A swivel vise is locked by a ring hidden in its base. Two screws from above pull the ring up against a conical seat, and friction holds the body at any angle. Please design the ring.

Heights are from the bench. The seat is 30° from the axis, 125 mm across at height 18.7 and 112 mm at 30. The ring comes in from below, through a 125 mm opening. The body's underside is at 31, and the ring must not touch it. The screws are M8, on a diameter, 49 mm each side of the axis, and their ends reach down to height 13.5 when tight. Slackened, the ring must drop 0.6 mm and come free by its own weight.

Each screw pulls with 1.6 kN, and the ring passes on about 44 Nm. Keep the middle open, 60 mm across, for a socket on other screws. The seat stays dry. 5,000 a year.

The ring is pulled at two points and bears all round, so it bends between its screws. Ductile iron takes that, and sand casting gives the ring and its two bosses in one piece.

The rim is 122 mm across, so it passes the 125 mm opening with 1.5 mm all round. Above it the turned cone matches the seat's 30° and ends at height 29. That leaves 2 mm under the body, so the cone always seats first. The angle is well above the friction angle, and the ring falls free when slackened.

The body of the ring is 18 mm high, from 11 to 29. The M8 holes go right through, and the screws engage over 15.5 mm, nearly two diameters. The bosses have a 10 mm radius and blend into a 100 mm bore. They come no nearer than 39 mm to the axis, so the socket has room.

The part in CadQuery (millimetres):

```python
"""Lock ring."""

from math import atan2, cos, hypot, radians, sin, sqrt, tan
import cadquery as cq

DRAFT = 1.5
SMALL_R = 1.5
STOCK = 2
LIP_Z = 30
LIP_BORE = 112
CONE_ANGLE = 30  # the seat of the lock ring, under the lip, from the axis; it is left dry
CONE_SLOPE = tan(radians(CONE_ANGLE))
SPIGOT_Z = 31
LOCK_X = 49
LOCK_THREAD = 8
RING_D, RING_HUB, RING_BORE, RING_BOSS_R, RING_BLEND = 122, 116, 100, 10, 8
RING_Z, RING_RIM_Z, RING_TOP = 11, 19, SPIGOT_Z - 2
SLOPE = tan(radians(DRAFT))


def cone_r(z):
    """The radius at height z of the cone on which the lock ring meets the base."""
    return LIP_BORE / 2 + (LIP_Z - z) * CONE_SLOPE


def ring_window(z):
    """The opening of the lock ring at height z, between its two bosses, with draft from the parting under the rim."""
    draft = abs(z - RING_RIM_Z) * SLOPE
    bore, boss, blend = RING_BORE / 2 + draft, RING_BOSS_R - draft, RING_BLEND + draft

    # centre of the blend between the bore and a boss
    x = ((bore - blend) ** 2 - (boss + blend) ** 2 + LOCK_X**2) / (2 * LOCK_X)
    y = sqrt((bore - blend) ** 2 - x**2)

    # ends and middle of the blend
    to_bore, to_boss = atan2(y, x), atan2(-y, LOCK_X - x)
    (ax, ay), (mx, my), (bx, by) = [
        (x + blend * cos(a), y + blend * sin(a)) for a in (to_boss, (to_boss + to_bore) / 2, to_bore)
    ]
    return (
        cq.Workplane("XY", origin=(0, 0, z))
        .moveTo(ax, -ay)
        .threePointArc((LOCK_X - boss, 0), (ax, ay))
        .threePointArc((mx, my), (bx, by))
        .threePointArc((0, bore), (-bx, by))
        .threePointArc((-mx, my), (-ax, ay))
        .threePointArc((boss - LOCK_X, 0), (-ax, -ay))
        .threePointArc((-mx, -my), (-bx, -by))
        .threePointArc((0, -bore), (bx, -by))
        .threePointArc((mx, -my), (ax, -ay))
        .close()
        .val()
    )


hub, rim = RING_HUB / 2, RING_D / 2
seat_z = LIP_Z - (rim - LIP_BORE / 2) / CONE_SLOPE  # where the cone meets the rim

body = (
    cq.Workplane("XZ")
    .polyline([
        (0, RING_Z), (hub - 0.5, RING_Z), (hub, RING_RIM_Z), (rim, RING_RIM_Z),
        (rim, seat_z), (cone_r(RING_TOP), RING_TOP), (0, RING_TOP),
    ])
    .close()
    .revolve(360, (0, 0, 0), (0, 1, 0))
)
body = body.edges().filter(lambda e: e.geomType() == "CIRCLE" and abs(e.radius() - hub) < 0.01).fillet(STOCK)
body = body.faces("<Z").edges().fillet(SMALL_R)

window = cq.Solid.makeLoft([ring_window(z) for z in (RING_Z, RING_RIM_Z, RING_TOP + STOCK)], True)

result = (
    body.cut(cq.Workplane(obj=window))
    .faces(">Z")
    .workplane(origin=(0, 0, RING_TOP))
    .pushPoints([(-LOCK_X, 0), (LOCK_X, 0)])
    .hole(LOCK_THREAD)
)
```
